- One of two supports for a wheel shaft inside a climbing robot; the pair face each other with the wheel between. 36 a year.
- Takes a sealed 6000 bearing, 26 mm outside and 8 mm wide. The inner ring is pressed on the shaft and turns; the outer ring stands still and needs a little end float.
- Stands on the inner face of a 10 mm panel, with the shaft's axis 33.4 mm from that face.
- Panel holes: two for M5 × 16 screws, 28 mm apart along the stay, which reach 11.4 mm past the panel. A 4 mm dowel midway, in line with the shaft's axis, stands 5 mm proud. All three lie 6 mm behind the wheel-side face.
- Worst load at the bearing: about 1,800 N toward the panel, or 760 N along the stay.
- The stay's surface passes 29.5 mm from the axis, the next shaft is 92 mm away, and a panel window starts 12.5 mm behind the wheel-side face.
- Outdoors.

Shaft height and squareness matter most here, because the wheels on one panel share a belt. I mill the bracket from 6061-T6 and bore the seat in the same set-up that cuts the foot, so no re-clamping error enters the 33.4 mm.

The body is 12 mm thick, which just fits before the panel's window. The 26 mm H7 seat is 8.2 mm deep, giving the outer ring 0.2 mm of float. Behind it a lip of 3.8 mm with a 22 mm eye keeps the bearing in, and since the two brackets face each other no circlip is needed.

The foot is 44 mm wide. A pull of 760 N at 33.4 mm tips it with 25 N m. If one M5 takes all of that from the far edge, 36 mm away, it sees about 700 N. The threads are 13 mm deep in the aluminium. The dowel fixes the place but not the angle: in the panel's 5.5 mm screw holes the bracket can still turn about 1° each way. So the screws are tightened last, with the shaft and both bearings in to line up the pair, and their clamping then holds the angle. The nose ends 19 mm past the axis, well short of the stay, and leaves 6 mm of metal beyond the seat.

CAD program (OpenSCAD, mm):

```openscad
/*
Bearing bracket.

The origin is on the shaft's axis, in the wheel-side face; y points to the stay and z to the wheel.
The foot, which stands on the panel, is at y = -33.4.
*/

$fn = 96;
eps = 0.01;

STAY_D = 140;
CORNER = 165;
WALL = 10;
PANEL_SLOPE = 60;
WHEEL_D = 60;
SQUEEZE = 0.5;
WHEEL_OUT = (STAY_D + WHEEL_D) / 2 - SQUEEZE - CORNER * sin(PANEL_SLOPE);
BRACKET_W = 44;
BRACKET_T = 12;
BRACKET_NOSE = 19;
BRACKET_CHAMFER = 6;
BRACKET_SCREW_X = 14;
BRACKET_EYE = 22;
BRACKET_FOOT = -WHEEL_OUT - WALL;
DOWEL_D = 4;
DOWEL_L = 10;
BEARING = [10, 26, 8];  // 6000, sealed, clearance C3
END_FLOAT = 0.2;  // the outer ring slides in H7, and has this much room before its shoulder
M5_PITCH = 0.8;
POINT = 0.3;  // height of a drill's point, per diameter
LEAD_IN = 0.5;

seat = BEARING[1];
deep = BEARING[2] + END_FLOAT;

// The cutter of a hole down along -z; [diameter, depth] corners from its mouth inward.
module bore(outline) {
    rotate_extrude()
        polygon([
            [0, eps],
            [outline[0][0] / 2, eps],
            for (corner = outline) [corner[0] / 2, -corner[1]],
            if (outline[len(outline) - 1][0] > 0) [0, -outline[len(outline) - 1][1]]
        ]);
}

// A blind thread; the tap drill goes some pitches deeper.
module tapped(size, pitch, depth, spare = 3) {
    core = size - pitch;
    end = depth + spare * pitch;
    bore([[size, 0], [size, depth], [core, depth], [core, end], [0, end + POINT * core]]);
}

// A blind H7 hole with a lead-in; the drill goes a little deeper.
module reamed(d, depth) {
    core = d - 0.2;
    end = depth + 0.5;
    bore([[d + 0.6, 0], [d, 0.3], [d, depth], [core, depth], [core, end], [0, end + POINT * core]]);
}

module dowel_hole() {
    reamed(DOWEL_D, DOWEL_L / 2 + 0.5);
}

module outline() {
    x = BRACKET_W / 2;
    polygon([
        [-x, -BRACKET_FOOT],
        [x, -BRACKET_FOOT],
        [x, BRACKET_NOSE - BRACKET_CHAMFER],
        [x - BRACKET_CHAMFER, BRACKET_NOSE],
        [-x + BRACKET_CHAMFER, BRACKET_NOSE],
        [-x, BRACKET_NOSE - BRACKET_CHAMFER]
    ]);
}

module bracket() {
    difference() {
        translate([0, 0, -BRACKET_T])
            linear_extrude(BRACKET_T)
                outline();

        bore([
            [seat + 2 * LEAD_IN, 0],
            [seat, LEAD_IN],
            [seat, deep],
            [BRACKET_EYE, deep],
            [BRACKET_EYE, BRACKET_T + eps]
        ]);

        // screws and dowel, from the foot
        translate([0, -BRACKET_FOOT, -BRACKET_T / 2])
            rotate([90, 0, 0]) {
                for (s = [-1, 1])
                    translate([s * BRACKET_SCREW_X, 0, 0])
                        tapped(5, M5_PITCH, 13);
                dowel_hole();
            }
    }
}

bracket();
```
